Background: a drone carries a suction unit above its rotors on welded struts. This is the front strut on the left side.

Its foot stands on a horizontal 12 mm aluminium tube that runs across the aircraft. Take the point on that tube's axis as the datum. The strut's top carries the underside of a horizontal aluminium plate, at a point 54 mm aft, 54 mm inboard and 142 mm up.

Requirements:
- Both ends are welded, and the joints must not trap gas.
- It carries 15 N vertically and 12 N fore and aft at the top when the suction nozzle sticks to its target and the pilot backs off, and 35 N vertically at touchdown.
- It should be light.
- It works outdoors and is painted together with the frame.
- Ten a year.

Foot and top are 76 mm apart in plan, on a line at 45° to the supporting tube. So the strut can lie in one plane and be bent without twisting. It leaves the foot at 25°, turns up to 8° from vertical, and runs vertically for the last stretch so that its square end meets the plate flat.

I use 10 x 2 tube bent at 25 mm radius. That is tight for its diameter, so the material is 6061 in the softer T4 temper. If the strut stood as a plain cantilever, 12 N × 142 mm plus 15 N × 76 mm would give 2.8 N m, slightly more than the 35 N of touchdown does. Over 85 mm³ that is 33 MPa, which leaves room for the softening beside a weld.

The foot is notched to 12.1 mm at the 45° skew, so it sits on the tube at the right angle for welding. A 3 mm hole 10 mm below the top lets the welding gas out.

The part in CadQuery (millimetres):

```python
"""Left front strut."""

from math import atan, degrees, hypot, radians, tan
import cadquery as cq

TUBE = 12
ROTOR_PITCH = 400
ROTOR = ROTOR_PITCH / 2
RIB_RISE = 62
NOTCH = 12.1
VENT = 3
LEG_TUBE, LEG_BEND_R, LEG_SLOPE, LEG_LEAN, LEG_PLUMB = 10, 25, 25, 8, 24
LEG_WALL = 2
LEG_TOP_Y, LEG_FOOT_Y = 18, 72
SADDLE_T = 2
FRONT_SADDLE_X, FRONT_SADDLE_RISE = 146, 206


def tand(angle):
    return tan(radians(angle))


def leg_sizes(saddle_x, rise, rib_x, lean):
    """A trestle leg in its own plane, from the rib's axis to the saddle: the corners of its path, and its heading in plan."""
    run, height = hypot(rib_x - saddle_x, LEG_FOOT_Y - LEG_TOP_Y), rise - SADDLE_T - RIB_RISE
    neck = height - LEG_PLUMB if lean else height
    knee = (run - neck * tand(lean)) / (1 - tand(LEG_SLOPE) * tand(lean))
    corners = [(0, 0), (knee, knee * tand(LEG_SLOPE)), (run, neck)] + ([(run, height)] if lean else [])
    return corners, degrees(atan((rib_x - saddle_x) / (LEG_FOOT_Y - LEG_TOP_Y)))


FRONT_LEG_PATH, FRONT_LEG_SKEW = leg_sizes(FRONT_SADDLE_X, FRONT_SADDLE_RISE, ROTOR, LEG_LEAN)


def bent_tube(corners, d, wall, radius):
    points = [cq.Vector(x, 0, z) for x, z in corners]
    path = cq.Wire.makePolygon(points).fillet(radius)
    start = cq.Plane(origin=points[0], xDir=(0, 1, 0), normal=points[1] - points[0])
    return cq.Workplane(start).circle(d / 2).circle(d / 2 - wall).sweep(path)


corners = FRONT_LEG_PATH
skew = FRONT_LEG_SKEW

notch = (
    cq.Workplane("YZ")
    .circle(NOTCH / 2)
    .extrude(3 * TUBE, both=True)
    .rotate((0, 0, 0), (0, 0, 1), skew)
)
vent = (
    cq.Workplane("YZ", origin=(corners[-1][0], 0, corners[-1][1] - LEG_TUBE))
    .circle(VENT / 2)
    .extrude(LEG_TUBE)
)

leg = (
    bent_tube(corners, LEG_TUBE, LEG_WALL, LEG_BEND_R)
    .cut(notch)  # sits on a rib
    .cut(vent)
)

result = leg
```
